- Middle section of a micro servo, lowered over finished gears. Sizes in mm: x from mid-length, y from centreline, z from servo bottom.
- Lower cover ends at z 4, but for two lips that enter the wiring bay to z 4.6 with 0.02 of play. Upper cover, 23 × 12, from z 19: rebate 10.7 wide, 0.7 deep, from x −8.6 to an R5.35 end about x 5.
- M1.4 screws: x ±10.3, y ±4.8.
- Motor Ø12 × 13: x 5, face z 14.4, pilot Ø4 × 0.5, pinion Ø2.8 up to z 16.
- Output bush Ø4.025, flange Ø4.8 × 0.3: x −6.2, z 14 to 16, with a Ø2.6 neck up to z 16.92; 155 N. Ø6.2 magnet holder below it, to z 10.8.
- Pins: Ø1.185 at x −0.4, from z 14.8; Ø0.785 at x 3.8, y 3.13, from z 14.5.
- Wheels: Ø9.44 at x −6.2, above z 17; Ø8.65 at x −0.4, above z 16.1; Ø4.98 on the thin pin, above z 15.3.
- Board 9.5 × 10.4: top z 9.1, x from −10.7.
- Lead grommet 5 × 2.7, on z 4, output end.
- Bracket opening 23.3 × 13.3. Dust. 6,000 yearly.

Bush, pins and motor must stay in line under load, so one piece of 6061-T6 is milled from above and below, then anodised.

A deck at z 16 separates gears from motor and wiring: 1.6 thick over the motor, 2 over the board. It holds every lower seat. The gear room is 9.8 wide, 0.18 clear of the largest wheel. The small wheel gets a Ø5.3 pocket, 0.8 deeper, open to the top because the case is lowered over it.

The motor is as wide as the upper cover. The sides swell to 13 round its 12.05 bore, which leaves a 0.475 wall and still passes the bracket.

Below the deck, a bay 10.6 wide narrows by 0.5 on three sides at z 9.1. That ledge sets the board's height and gives it a bonding face. The grommet's notch is 2.4 high, so closing the case squeezes the rubber by 0.3. A spigot 0.6 high locates the top cover with 0.02 of play.

The model, in CadQuery:

```python
"""Middle case."""

from math import cos, pi, radians, sin, sqrt, tan
import cadquery as cq

LENGTH = 23
WIDTH = 12
CORNER_R = 0.5
LOWER_SEAM = 4
UPPER_SEAM = 19
SWELL_R, SWELL_BLEND = 6.5, 3.2  # the wall round the motor
OUTPUT_X, MOTOR_X = -6.2, 5
PIN_X, INPUT_CENTRES, INPUT_ANGLE = -0.4, 3.35, 111  # the input gear stands beside the motor's pinion
SCREW_X = 10.3
SCREW_Y = 4.8
SCREW_CLEAR = 1.5
GEAR_ROOM_R = 4.9
DECK_Z = 16
INPUT_POCKET_D, INPUT_POCKET_Z = 5.3, 15.2
SPIGOT_R, SPIGOT_END_X, SPIGOT_H, SPIGOT_PLAY = 5.35, -8.6, 0.6, 0.02
POCKET_R = 1.6
LEAD_IN = 0.15
BAY_END_X = -10.8
BAY_W = 10.6
BAY_CORNER = 2.8
BAY_TOP = 14
LEDGE_Z = 9.1
LEDGE_W = 0.5
MOTOR_FACE_Z = 14.4
MOTOR_BORE = 12.05
PILOT_D = 4
PIN_BORE = 1.2
PIN_Z = 14.8
INPUT_BORE = 0.8
LOWER_BUSH = dict(bore=1.5, outside=4, length=2.92)  # 155 N, 90 MPa on the journal; its neck reaches up past the Ø8.65 wheel
BUSH_FLANGE_T = 0.3
BUSH_RECESS_D = 5
BORE_LEAD_IN = 0.1
GROMMET_W = 5
GROMMET_H = 2.7
NOTCH_SQUEEZE = 0.3
INPUT_X, INPUT_Y = MOTOR_X + INPUT_CENTRES * cos(radians(INPUT_ANGLE)), INPUT_CENTRES * sin(radians(INPUT_ANGLE))
DECK_SEAT_Z = PIN_Z - 0.1
SCREWS = [(i * SCREW_X, j * SCREW_Y) for i in (-1, 1) for j in (-1, 1)]


def level(z):
    return cq.Workplane("XY", origin=(0, 0, z))


def case_outline(z):
    x, y = LENGTH / 2, WIDTH / 2
    blend_x = sqrt((SWELL_R + SWELL_BLEND) ** 2 - (y + SWELL_BLEND) ** 2)
    ratio = SWELL_R / (SWELL_R + SWELL_BLEND)
    swell_x, swell_y = blend_x * ratio, (y + SWELL_BLEND) * ratio
    return (
        level(z)
        .moveTo(-x, 0)
        .lineTo(-x, y - CORNER_R)
        .tangentArcPoint((-x + CORNER_R, y), relative=False)
        .lineTo(MOTOR_X - blend_x, y)
        .tangentArcPoint((MOTOR_X - swell_x, swell_y), relative=False)
        .threePointArc((MOTOR_X, SWELL_R), (MOTOR_X + swell_x, swell_y))
        .tangentArcPoint((MOTOR_X + blend_x, y), relative=False)
        .lineTo(x - CORNER_R, y)
        .tangentArcPoint((x, y - CORNER_R), relative=False)
        .lineTo(x, 0)
        .mirrorX()
    )


def spigot(play=0):
    x, r = SPIGOT_END_X + play, SPIGOT_R - play
    return (
        level(UPPER_SEAM)
        .moveTo(x, -r)
        .lineTo(MOTOR_X, -r)
        .threePointArc((MOTOR_X + r, 0), (MOTOR_X, r))
        .lineTo(x, r)
        .close()
        .extrude(SPIGOT_H)
        .edges("|Z and <X")
        .fillet(POCKET_R - play)
        .faces(">Z")
        .edges()
        .chamfer(LEAD_IN)
    )


def bay_corners(inset, end_x):
    """The wiring bay's corners; those at the lead's end are cut off to clear the case screws."""
    x, y, cut = BAY_END_X + inset, BAY_W / 2 - inset, BAY_CORNER - inset * (1 - tan(pi / 8))
    side = [(x, cut - y), (x + cut, -y), (end_x, -y)]
    return side + [(x, -y) for x, y in reversed(side)]


def bay(z, top, inset=0, end_x=0):
    return level(z).polyline(bay_corners(inset, end_x)).close().extrude(top - z).edges("|Z").fillet(POCKET_R)


def bore(x, y, z, top, d):
    return level(z).moveTo(x, y).circle(d / 2).extrude(top - z)


def lead_in(x, y, z, d, size=LEAD_IN):
    """Chamfers the mouth of a bore at height z."""
    return (
        cq.Workplane("XZ")
        .polyline([(0, -size), (d / 2, -size), (d / 2 + size, 0), (d / 2, size), (0, size)])
        .close()
        .revolve(360, (0, 0), (0, 1))
        .translate((x, y, z))
    )


case = case_outline(LOWER_SEAM).extrude(UPPER_SEAM - LOWER_SEAM)

# Spigot, sunk gear deck and its seats
gear_room = (
    level(DECK_Z)
    .center((OUTPUT_X + MOTOR_X) / 2, 0)
    .slot2D(MOTOR_X - OUTPUT_X + 2 * GEAR_ROOM_R, 2 * GEAR_ROOM_R)
    .extrude(UPPER_SEAM + SPIGOT_H - DECK_Z)
)
case = (
    case.union(spigot(SPIGOT_PLAY))
    .cut(gear_room)
    .cut(bore(OUTPUT_X, 0, BAY_TOP, DECK_Z, LOWER_BUSH["outside"]))
    .cut(bore(OUTPUT_X, 0, DECK_Z - BUSH_FLANGE_T, DECK_Z, BUSH_RECESS_D))
    .cut(bore(PIN_X, 0, DECK_SEAT_Z, DECK_Z, PIN_BORE))
    .cut(bore(MOTOR_X, 0, MOTOR_FACE_Z, DECK_Z, PILOT_D))
)

# Pocket for the input wheel, and the seat of its pin
case = case.cut(bore(INPUT_X, INPUT_Y, INPUT_POCKET_Z, UPPER_SEAM + SPIGOT_H, INPUT_POCKET_D)).cut(
    bore(INPUT_X, INPUT_Y, MOTOR_FACE_Z, INPUT_POCKET_Z, INPUT_BORE)
)

# Motor bore, and the wiring bay with a ledge for the board
case = (
    case.cut(bore(MOTOR_X, 0, LOWER_SEAM, MOTOR_FACE_Z, MOTOR_BORE))
    .cut(bay(LOWER_SEAM, LEDGE_Z))
    .cut(bay(LEDGE_Z, BAY_TOP, LEDGE_W))
)

# Notch for the grommet and holes for the case screws
notch = level(LOWER_SEAM).center(-LENGTH / 2, 0).rect(4, GROMMET_W).extrude(GROMMET_H - NOTCH_SQUEEZE)
screw_holes = level(LOWER_SEAM).pushPoints(SCREWS).circle(SCREW_CLEAR / 2).extrude(UPPER_SEAM - LOWER_SEAM)
case = case.cut(notch).cut(screw_holes)

case = (
    case.cut(lead_in(OUTPUT_X, 0, DECK_Z - BUSH_FLANGE_T, LOWER_BUSH["outside"]))
    .cut(lead_in(PIN_X, 0, DECK_Z, PIN_BORE, BORE_LEAD_IN))
    .cut(lead_in(INPUT_X, INPUT_Y, INPUT_POCKET_Z, INPUT_BORE, BORE_LEAD_IN))
    .cut(lead_in(MOTOR_X, 0, LOWER_SEAM, MOTOR_BORE))
)

result = case
```
